- Left wall of a tracked vehicle's watertight hull. It carries the running gear and should be light.
- Datum: ground under the front axle, y forward, z up.
- A folded aluminium floor meets its edge along (125, 419.4), (125, 150), (45, 46), (-680, 46), (-712, 72), (-712, 148), (-647, 310). A cover closes the hull above z 310 behind y -164.
- Welded to its inner face: two bulkheads, 12.7 thick, at y -155 and 88 from z 321.5 to 421.5, which carry the deck plate ahead of y -164; a motor bed on the floor, y -206 to 4, up to z 61.7; a 9.5 bar square to the stern, its top from (-679, 222) to (-646, 209).
- Front bearing housing at (0, 151.7): spigot 85.9, flange 126, four M6 on a 102 circle at 45°. Chain and track together pull it rearward with up to 4.5 kN.
- Rear axle housing at (-597.5, 113.5): body 70, flange 132, four M8 on a 102 circle, 60° from horizontal. It slides ±6 along y.
- Two wheel brackets at (-289.5, 190) and (-361.5, 190): each three M8 on a 40 circle, the first pointing away from the other bracket. 0.7 kN, 53 outboard.
- Cover screws: M5 from outside, z 299, y -205 to -605 in steps of 100.
- Five a year.

The wall needs thickness only where something is bolted or welded to it. I cut it from 6.35 mm 5052-H32, which welds to the floor, and rout five pockets 3.8 deep into the inner face. That leaves 2.55 mm and saves about 0.9 kg. The outside stays flat for gaskets.

The pockets keep clear of the seats, and by 5 mm or more of the bulkheads, bed and bar. Round the rear axle they stay at least 72.5 mm from its centre, outside the flange's 66 plus its 6 of travel. Between y -228 and -424 the plate is solid from floor to sill, behind the screwed roots of both brackets. Their arms reach about 43 mm past it, over the pockets.

The front housing sits in an 86 mm bore with a lead-in at each face. Its 4.5 kN presses the seat with about 10 MPa. The bore is routed after laser cutting, because it sets the shaft's line.

The rear housing and its M8 screws get slots with 12 mm between end centres. The M5 cover threads lie above the pockets, in the full 6.35 mm, which is eight pitches.

The model, in build123d:

```python
"""Left side plate. x is forward and y up, from the ground under the front axle; the inner face lies on z = 0 and the outer one on z = -6.35."""

import math
from build123d import *

CLEARANCE = {3: 3.4, 4: 4.5, 5: 5.5, 6: 6.6, 8: 9.0, 10: 11.0}
LEAD_IN = 0.5  # chamfer at the mouth of a milled seat or a reamed hole
BELT_PITCH = 20
BELT_CORD = 2.16
BELT_BACK = 4.8
CLEAT_HIGH = 9
FRONT_TEETH = 44
REAR_TEETH = 32
FRONT_R, REAR_R = (teeth * BELT_PITCH / math.tau - BELT_CORD for teeth in (FRONT_TEETH, REAR_TEETH))
TREAD = BELT_BACK + CLEAT_HIGH
FRONT_Z, REAR_Z, WHEELBASE = FRONT_R + TREAD, REAR_R + TREAD, 597.5
SIDE_T = 6.35
FLOOR_T = 3.04
FLOOR_BEND = 4
SIDE_POCKET_DEEP, SIDE_BAYS = 3.8, [(-140, 72, 298, 404), (-228, 108, 226, 284), (-228, -76, 76, 212), (-520, -424, 76, 284), (-640, -534, 186, 284)]  # inside, to save weight
BELLY_Z = 46
SILL_Z = 310
NOSE_Y, STEP_Y, TAIL_Y = 125, -168, -712
DECK_PLATE_T, DECK_PLATE_TOP, DECK_PLATE_BACK = 9.53, 431, STEP_Y + 4
TUB_TOP = DECK_PLATE_TOP - DECK_PLATE_T
TUB_RIM = TUB_TOP - 2.1  # the deck plate lies on the bulkheads, and a foam seal fills the gap over the walls
TUB = [(NOSE_Y, TUB_RIM), (NOSE_Y, 150), (45, BELLY_Z), (-680, BELLY_Z), (TAIL_Y, 72), (TAIL_Y, 148), (-647, SILL_Z)]  # bow and belly
GASKET_HIGH = 22
COVER_SCREWS = [(-205 - k * 100, SILL_Z - GASKET_HIGH / 2) for k in range(5)]
HOUSING_D = 70
HOUSING_BOLTS = 102
TAKE_UP = 6
HOUSING_SPOTS = [(HOUSING_BOLTS / 2 * math.cos(math.radians(a)), HOUSING_BOLTS / 2 * math.sin(math.radians(a))) for a in (60, 120, 240, 300)]
ROAD_MIDDLE = -325.5
BRACKET_ROOT = 36
BRACKET_Z = 190
BRACKET_BOLTS = 40
CARTRIDGE_D = 86
HIGH = (Align.CENTER, Align.CENTER, Align.MAX)
OVER = Rot(180, 0, 0)  # turns a hole end for end, so that it runs in from the face on z = 0


def polar(radius, angle):
    return radius * math.cos(math.radians(angle)), radius * math.sin(math.radians(angle))


def circle_of(diameter, count, start=0):
    return [polar(diameter / 2, start + k * 360 / count) for k in range(count)]


def on_top(spots, z):
    return [Pos(x, y, z) for x, y in spots]


def from_below(spots, z=0):
    return [Pos(x, y, z) * OVER for x, y in spots]


def outline(points, radius=0):
    """A polygon whose corners are rounded by radius, or by a third number in the point."""
    points = points if sum(a[0] * b[1] - a[1] * b[0] for a, b in zip(points, points[1:] + points[:1])) > 0 else points[::-1]
    face = Face(Wire.make_polygon([p[:2] for p in points]))
    for p in points:
        if r := p[2] if len(p) > 2 else radius:
            face = face.fillet_2d(r, [face.vertices().sort_by_distance(p[:2])[0]])
    return face


def drill(d, places, depth):
    """Holes that run in from each place, against its z."""
    with Locations(*places):
        Cylinder(d / 2, depth, align=HIGH, mode=Mode.SUBTRACT)


def bore(d, places, depth):
    """Holes with a lead-in, for what is pressed or pushed in."""
    drill(d, places, depth)
    with Locations(*places):
        Cone(d / 2, d / 2 + LEAD_IN, LEAD_IN, align=HIGH, mode=Mode.SUBTRACT)


def pocket(face, top, depth):
    extrude(Pos(0, 0, top) * face, amount=depth, dir=(0, 0, -1), mode=Mode.SUBTRACT)


def window(left, right, low, high):
    return outline([(left, low), (right, low), (right, high), (left, high)], 10)


def bracket_bolts(way):
    return circle_of(BRACKET_BOLTS, 3, 90 - 90 * way)


hand = -1

with BuildPart() as side:
    with BuildSketch():
        add(outline([TUB[0], *[(*p, FLOOR_BEND + FLOOR_T) for p in TUB[1:-1]], TUB[-1], (DECK_PLATE_BACK, SILL_Z, 2), (DECK_PLATE_BACK, TUB_RIM)]))
        with Locations((-WHEELBASE, REAR_Z)):  # the rear axle slides to tension the track
            SlotCenterToCenter(2 * TAKE_UP, HOUSING_D + 0.6, mode=Mode.SUBTRACT)
            with Locations(*HOUSING_SPOTS):
                SlotCenterToCenter(2 * TAKE_UP, CLEARANCE[8], mode=Mode.SUBTRACT)
    extrude(amount=SIDE_T)
    bore(CARTRIDGE_D, on_top([(0, FRONT_Z)], SIDE_T) + from_below([(0, FRONT_Z)]), SIDE_T)
    drill(6, on_top([(y, FRONT_Z + z) for y, z in circle_of(HOUSING_BOLTS, 4, 45)], SIDE_T), SIDE_T)
    drill(CLEARANCE[8], on_top([(ROAD_MIDDLE + way * BRACKET_ROOT + y, BRACKET_Z + z) for way in (-1, 1) for y, z in bracket_bolts(way)], SIDE_T), SIDE_T)
    drill(5, on_top(COVER_SCREWS, SIDE_T), SIDE_T)
    for bay in SIDE_BAYS:
        pocket(window(*bay), SIDE_POCKET_DEEP, SIDE_POCKET_DEEP)
    if hand < 0:
        mirror(about=Plane.XY, mode=Mode.REPLACE)

result = side.part
```
